This compound gear turns freely on the 0.65 mm steel shaft of a servo's position sensor, and that shaft turns slowly with the output. It rests on a ledge, the datum for heights. A 9-tooth pinion of module 0.15, 22.5°, tip radius 0.87 mm, its teeth 0.278 mm thick at the reference circle, drives it at heights of -0.25 to 0.8 mm and a ratio near 3.5. It drives a 23-tooth wheel of module 0.2, 25°, tip radius 2.43 mm, its teeth 0.215 mm thick at the reference circle, at heights of 0.8 to 2.0 mm and a ratio near 2.9. Both run on one axis, 3.075 mm away.

The output gear sits on top at 2.25 mm, and any push on the servo's horn comes down through this piece. Stall torque here is 2.3 mN·m. The room is 5.19 mm wide. Make 200,000 a year.

Two ratios on one centre distance fix the teeth: 32 of module 0.15 on the wheel, and 8 of module 0.2 on the pinion. The wheel is 5.01 mm across, so the room's walls clear it by about 0.09 mm a side.

The pinion carries 2.3 / 0.79 = 2.9 N. It rises to 2.25 mm and forms the column that takes a push from the horn. The middle of the 0.55 mm wheel under it passes that push to the ledge.

The bore is 0.67 mm, 0.02 mm over the shaft, and leaves 0.27 mm of wall under the pinion's roots. PA6 fills it. A pin gate feeds the injection mould from a sunk well on the flat side, away from the bore, so its stub can't lift the gear off its ledge.

The part in CadQuery (millimetres):

```python
"""Second gear."""

import math
import cadquery as cq

WALL = 0.5
GATE_WELL_D = 0.7
GATE_WELL_DEPTH = 0.1
GATE_WELL_AT = (0, 1.55)
CLEAR = 0.1
LEAD_IN = 0.1
MOTOR_L = 8.0
MOTOR_Z = WALL + CLEAR + MOTOR_L  # height of the motor's front face above the case's base
PIN_CENTRES = 3.075


class Mesh:
    def __init__(self, pinion, wheel, module, angle, centres, pinion_addendum, wheel_addendum, pinion_thickness, backlash):  # the last four in modules
        self.pinion, self.wheel = pinion, wheel
        self.module, self.angle, self.centres = module, angle, centres
        self.pinion_addendum, self.wheel_addendum = pinion_addendum, wheel_addendum
        self.pinion_thickness, self.backlash = pinion_thickness, backlash


FAST_MESH = Mesh(9, 32, 0.15, 22.5, PIN_CENTRES, 1.3, 0.7, 1.85, 0.1)
SLOW_MESH = Mesh(8, 23, 0.2, 25, PIN_CENTRES, 1.25, 0.65, 1.9, 0.05)
TIP_CLEARANCE = 0.2  # in modules
GEAR_1_FACE = 0.5
GEAR_2_FACE = 0.55
GEAR_3_FACE = 1.2
GEAR_GAP, TOOTH_CHAMFER = 0.25, 0.2  # the gap between the wheels takes the end play
THRUST_H = 0.2
DECK_Z = MOTOR_Z
GEAR_1_Z = DECK_Z + THRUST_H
GEAR_2_Z = GEAR_1_Z + GEAR_1_FACE + GEAR_GAP
GEAR_3_Z = GEAR_2_Z + GEAR_2_FACE + GEAR_GAP
OUTPUT_Z = GEAR_3_Z + GEAR_3_FACE + GEAR_GAP  # a push on the spline goes through the second gear's hub into the deck
GEAR_PLAY = 0.02
POT_SHAFT_D = 0.65


def polar(radius, degrees):
    return radius * math.cos(math.radians(degrees)), radius * math.sin(math.radians(degrees))


def involute(angle):
    return math.tan(angle) - angle


def tip_radii(mesh):
    return mesh.module * (mesh.pinion / 2 + mesh.pinion_addendum), mesh.module * (mesh.wheel / 2 + mesh.wheel_addendum)


def gear_outline(mesh, teeth, tip_r, mate_tip_r, thickness, turn):
    """Involute teeth with fully rounded roots, the first on +X before the turn; the thickness is in modules."""
    alpha = math.radians(mesh.angle)
    base_r = mesh.module * teeth / 2 * math.cos(alpha)
    root_r = mesh.centres - mate_tip_r - TIP_CLEARANCE * mesh.module

    def pressure(radius):
        return math.acos(min(1, base_r / radius))

    def half_angle(radius):
        return math.degrees(thickness / teeth + involute(alpha) - involute(pressure(radius)))

    # the root's round meets both flanks on a tangent
    fillet_r = root_r
    for _ in range(5):
        gap = math.radians(180 / teeth - half_angle(fillet_r))
        fillet_r = root_r / math.cos(gap) + fillet_r * math.tan(gap) * math.tan((math.pi / 2 - pressure(fillet_r) - gap) / 2)
    foot_r = max(base_r, fillet_r)
    flank = [foot_r + (tip_r - foot_r) * k / 4 for k in range(5)]

    outline = cq.Workplane("XY").moveTo(*polar(fillet_r, turn - half_angle(foot_r)))
    for k in range(teeth):
        middle = turn + 360 * k / teeth
        up = [polar(r, middle - half_angle(r)) for r in flank]
        down = [polar(r, middle + half_angle(r)) for r in reversed(flank)]
        if foot_r > fillet_r:
            outline = (
                outline.lineTo(*up[0])
                .threePointArc(up[1], up[2])
                .threePointArc(up[3], up[4])
                .lineTo(*down[0])
                .threePointArc(down[1], down[2])
                .threePointArc(down[3], down[4])
                .lineTo(*polar(fillet_r, middle + half_angle(foot_r)))
            )
        else:
            outline = outline.threePointArc(up[2], up[4]).lineTo(*down[0]).threePointArc(down[2], down[4])
        outline = outline.threePointArc(
            polar(root_r, middle + 180 / teeth),
            polar(fillet_r, middle + 360 / teeth - half_angle(foot_r)),
        )
    return outline.close()


def wheel_outline(mesh, toward):
    """A wheel stands with a gap toward its pinion, in that direction."""
    (pinion_r, wheel_r), teeth, alpha = tip_radii(mesh), mesh.pinion + mesh.wheel, math.radians(mesh.angle)
    working = math.acos(mesh.module * teeth / 2 * math.cos(alpha) / mesh.centres)
    thickness = math.pi - mesh.pinion_thickness - mesh.backlash + teeth * (involute(working) - involute(alpha))
    return gear_outline(mesh, mesh.wheel, wheel_r, pinion_r, thickness, toward + 180 / mesh.wheel)


def end_chamfer(radius, size):
    """The ring that chamfers the teeth of that tip radius, where they end at z = 0."""
    return (
        cq.Workplane("XZ")
        .polyline([(radius - size, 0), (radius + size, -2 * size), (radius + size, 0)])
        .close()
        .revolve(360, (0, 0, 0), (0, 1, 0))
    )


def pinion_teeth(mesh, height, toward):
    """A pinion stands with a tooth toward its wheel; its end is chamfered, for the wheel to slide into mesh."""
    pinion_r, wheel_r = tip_radii(mesh)
    outline = gear_outline(mesh, mesh.pinion, pinion_r, wheel_r, mesh.pinion_thickness, toward)
    ring = end_chamfer(pinion_r, TOOTH_CHAMFER)
    return outline.extrude(height).cut(ring.translate((0, 0, height)))


def gate_well():
    return cq.Workplane(
        obj=cq.Solid.makeCone(
            GATE_WELL_D / 2, GATE_WELL_D / 2 - GATE_WELL_DEPTH, GATE_WELL_DEPTH, pnt=cq.Vector(*GATE_WELL_AT)
        )
    )


def seat(d, depth, way):
    """A hole of that depth with a lead-in, from z = 0 upward (way 1) or downward (way -1); here it goes right through."""
    return (
        cq.Workplane("XZ")
        .polyline([(0, 0), (d / 2 + LEAD_IN, 0), (d / 2, way * LEAD_IN), (d / 2, way * depth), (0, way * depth)])
        .close()
        .revolve(360, (0, 0, 0), (0, 1, 0))
    )


def compound_gear(wheel, face, pinion, height, shaft_d):
    """A wheel with its pinion on top, free on a shaft."""
    return (
        wheel.extrude(face)
        .union(pinion)
        .cut(seat(shaft_d + GEAR_PLAY, height, 1))
        .cut(gate_well())
    )


height = OUTPUT_Z - GEAR_2_Z

result = compound_gear(wheel_outline(FAST_MESH, 180), GEAR_2_FACE, pinion_teeth(SLOW_MESH, height, 180), height, POT_SHAFT_D)
```
